The main brush of a robot vacuum carries soft blades that wipe dust off hard floors. Design the blade; each roller has two. Measures are from the roller's axis and its mid-length.

1. It sits in a groove 2 mm wide and 133.8 long. With the groove facing up, its flat bottom is at height 8.5 over the axis and its flat mouth at 11.5.
2. The groove runs in a V: 3.5 mm to one side at mid-length and 3.5 to the other at both ends.
3. A hard floor lies 19 mm from the axis, and the blade must wipe it.
4. The tunnel round the roller has a radius of 20.5, which the blade must not touch.
5. The roller turns at 1,060 rpm.
6. Blades are fitted by hand pressure, without glue, and must stay in.
7. 120,000 a year.

Wiping calls for a tip that bends, so the blade reaches radius 20, which is 1 mm past the floor. That leaves 0.5 mm to the tunnel. The tip is cut to that radius along the whole V, so it presses evenly from end to end.

I mould it in thermoplastic elastomer. A straight strip could be extruded more cheaply, but it would have to be forced round the bend at mid-length, so the blade is moulded to the V.

The foot is 2.3 mm wide in the 2 mm groove, and this squeeze holds it. But the elastomer keeps its volume, so only 3 x 2 / 2.3 = 2.6 mm of foot fits into the 3 mm deep groove. Of a foot 3 mm high, the other 0.4 mm would stand out and lift the tip to about radius 20.4, and the 0.1 mm then left to the tunnel is too little for a turning roller. So the foot is 2.6 mm high, with its underside at height 8.9 before it is fitted; squeezed, it just fills the groove, and the tip stays at 20. The blade weighs about 3 g with its centre near radius 14. At 111 rad/s it pulls outward with 0.003 x 111² x 0.014 = 0.5 N, spread over 134 mm.

Above the groove both faces taper by 3 degrees, to about 1.4 mm at the tip. This makes the blade softer toward its tip, and it leaves the mould easily.

CAD program (build123d, mm):

```python
"""Roller blade."""

from functools import cache
from build123d import *

DRAFT = 0.6  # degrees
ROLLER_R = 19
TIP_R = ROLLER_R + 1
ROLLER_HALF = 69.5
CHEVRON = 3.5


def disc(d, x=0, y=0):
    return Pos(x, y) * Face(Wire.make_circle(d / 2))


def poly(*points, r=0):
    """r rounds all corners; a corner given as (x, y, radius) has its own."""
    corners = [p[:2] for p in points]
    face = Face(Wire.make_polygon(corners))
    face = face if face.normal_at().Z > 0 else Face(Wire.make_polygon(corners[::-1]))
    for x, y, radius in (p for p in points if len(p) > 2):
        face = face.fillet_2d(radius, face.vertices().sort_by_distance((x, y, 0))[:1])
    return face.fillet_2d(r, face.vertices()) if r else face


def listed(faces):
    return [f for item in (faces if isinstance(faces, (list, tuple)) else [faces]) for f in item.faces()]


def prisms(faces, start, end, draft=DRAFT, axis="z"):
    """Outlines, full size at start, drawn to end and narrowing by the draft. Along x an outline is in (y, z), along y in (x, z)."""
    plane, way = {"z": (Plane.XY, 1), "x": (Plane.YZ, 1), "y": (Plane.XZ, -1)}[axis]
    start, end, solids = way * start, way * end, []
    for face in listed(faces):
        solid = Solid.extrude(Pos(0, 0, start) * face, (0, 0, end - start))
        if draft:
            sides = [f for f in solid.faces() if abs(f.normal_at().Z) < 0.5]
            solid = solid.draft(sides, Plane((0, 0, start), z_dir=(0, 0, end - start)), draft)
        solids.append(plane.location * solid)
    return solids


def prism(*args, **words):
    return prisms(*args, **words)[0]


def pad(*args, **words):
    add(prisms(*args, **words))


def chevron(width, half=ROLLER_HALF):
    line = [(-half, CHEVRON), (0, -CHEVRON), (half, CHEVRON)]
    return poly(*[(x, y - width / 2) for x, y in line], *[(x, y + width / 2) for x, y in line[::-1]])


@cache
def make_roller_blade():  # drawn free; its groove squeezes it
    with BuildPart() as blade:
        pad(chevron(2.3, ROLLER_HALF - 2.7), 8.9, 11.5, 0)  # foot; squeezed to 2 wide, it grows to the groove's depth of 3
        pad(chevron(2.3, ROLLER_HALF - 2.7), 11.5, TIP_R + 1, 3)
        add(prism(disc(2 * TIP_R), -99, 99, 0, "x"), mode=Mode.INTERSECT)
    return blade.part


result = make_roller_blade()
```
